- Job: close the inner end of a grill's charcoal pan, keep coals and ash in, and let some air through beneath the fire.
- The pan is a folded trough of 1.2 mm steel sheet. The middle of its wall runs, on each side, through these points (mm off centre, mm above the floor): 92, 0; 110, 25; 122, 25; 122, 45.6; 149, 45.6; 149, 72.
- Charcoal grates lie on the ledge at height 25.
- At least 1,000 mm² of air must enter here, below the grates and above 10 mm of ash.
- The pan slides between guides with 2 mm of play, so nothing may stand out past its sides. Behind it, 15 mm is free.
- Up to 500 °C near the coals.
- One per grill, 20,000 a year.

A flat plate does this job. It is DC01 sheet of 1.2 mm, the same as the trough, so both melt evenly when they are welded and move alike when hot.

The outline follows the middle of the trough's wall, not its outer face. That leaves half a wall, 0.6 mm, as a step for the weld all round, and the seam needn't stand out into the guides' play. The corners are rounded by 1.8 mm to match the folds.

Air enters through three slots of 50 x 8 mm, about 1,160 mm² together. They are centred 15 mm above the floor: their lower edge is just over 10 mm up, above the ash, and their upper edge is 6 mm below the grates' ledge. Wide, low slots fit this band where round holes would need many more punches. Webs of 8 mm remain between them.

Outline and slots are stamped from flat sheet; there is nothing to fold.

The part in CadQuery (millimetres):

```python
"""Pan end. y runs up from an origin 180 mm above the pan's floor; z = 0 is the face that meets the trough."""

import cadquery as cq

G18 = 1.21
PAN_FLOOR = -180
PAN_SHELF = -155
PAN_STEP = -134.4
PAN_TOP = -108
PAN = ((92, PAN_FLOOR), (110, PAN_SHELF), (122, PAN_SHELF), (122, PAN_STEP), (149, PAN_STEP), (149, PAN_TOP))
AIR_SLOT = (50, 8)
AIR_RISE = 0.6
PAN_SECTION = [(-x, y) for x, y in PAN[::-1]] + list(PAN)
AIR_AT = cq.Vector(*PAN[0]) + (cq.Vector(*PAN[1]) - cq.Vector(*PAN[0])) * AIR_RISE

end = cq.Workplane("XY").polyline(PAN_SECTION).close().extrude(-G18).edges("|Z").fillet(1.5 * G18)

air_slots = (
    cq.Workplane("XY")
    .pushPoints([(k * (AIR_SLOT[0] + AIR_SLOT[1]), AIR_AT.y) for k in (-1, 0, 1)])
    .slot2D(*AIR_SLOT)
    .extrude(-G18)
)

result = end.cut(air_slots)
```
